Each end of a hand grip is carried on two steel rods, and the grip must slide along them to suit the hand, then lock. Your block joins grip and rods; one design serves both ends.

From the grip's end face, on the grip's axis: the rods are 6 mm in diameter, run square to the grip, lie 11 to each side of its axis, and their centres are 4.5 beyond the face. The end face is 20 mm across with an M5 thread in its centre. The M5 screw or handle that goes in there bears on your block's outer side.

When the wearer pulls hard, one block sees 75 N along the rods. It is set by hand at the start of a session, with ordinary hex keys. Bare hands are close by, so no sharp corners. Four a year.

I mill a small block from 6061-T6: 38 across the rods, 16 along them and 9 thick. The thickness centres the rods at 4.5 and leaves 1.45 mm of wall on both sides of each hole.

The rod holes are 6.1 mm, so the block slides by hand, and its 16 mm of length keeps it from tipping and jamming. An M5 clearance hole in the middle lets the screw draw the grip's end against the flat face.

The lock is an M3 set screw in each end of the block, pointing straight at its rod. Two per block share 75 N, so each has to hold under 40 N; I would still test it by pulling. A split clamp would mark the rods less, but needs a slot and a longer screw in a block this small. The four edges along the rods are rounded to 1.5 mm. That alone would leave the eight edges round the two faces where the rods come out sharp, which won't do beside bare hands: they have a 0.5 mm chamfer, and not much more, for the wall at the rod holes is thin, and 0.95 mm of it is left at their mouths. All cross holes are made in one jig, square to the rods.

The part in CadQuery (millimetres):

```python
"""Clamp block. Slides along its two rods to suit the hand."""

import cadquery as cq

PITCH = {2: 0.4, 2.5: 0.45, 3: 0.5, 4: 0.7, 5: 0.8, 6: 1}
CLEARANCE = {2: 2.4, 2.5: 2.9, 3: 3.4, 4: 4.5, 5: 5.5, 6: 6.6}
BLOCK_T = 9
ROD_D = 6
ROD_Y = 11
CLAMP_HALF, CLAMP_LONG = 19, 16
CLAMP_EDGE = 0.5  # chamfer round the faces where the rods come out; the wall at their holes is thin
CLAMP_SCREW_M, CLAMP_SCREW_LENGTH = 3, 5
GRIP_SCREW_M = 5


def tap(body, face, m, length):
    """A thread that runs four pitches beyond the screw's tip."""
    return body.faces(face).workplane(centerOption="CenterOfMass").hole(m, length + 4 * PITCH[m])


block = (
    cq.Workplane("XY")
    .box(CLAMP_LONG, 2 * CLAMP_HALF, BLOCK_T, centered=(True, True, False))
    .edges("|X").fillet(1.5)
    .faces("<X or >X").edges().chamfer(CLAMP_EDGE)
    .faces(">X").workplane(centerOption="CenterOfMass")
    .pushPoints([(-ROD_Y, 0), (ROD_Y, 0)]).hole(ROD_D + 0.1)
    .faces(">Z").workplane(centerOption="CenterOfMass")
    .hole(CLEARANCE[GRIP_SCREW_M])
)
for face in ("<Y", ">Y"):
    block = tap(block, face, CLAMP_SCREW_M, CLAMP_SCREW_LENGTH)

result = block
```
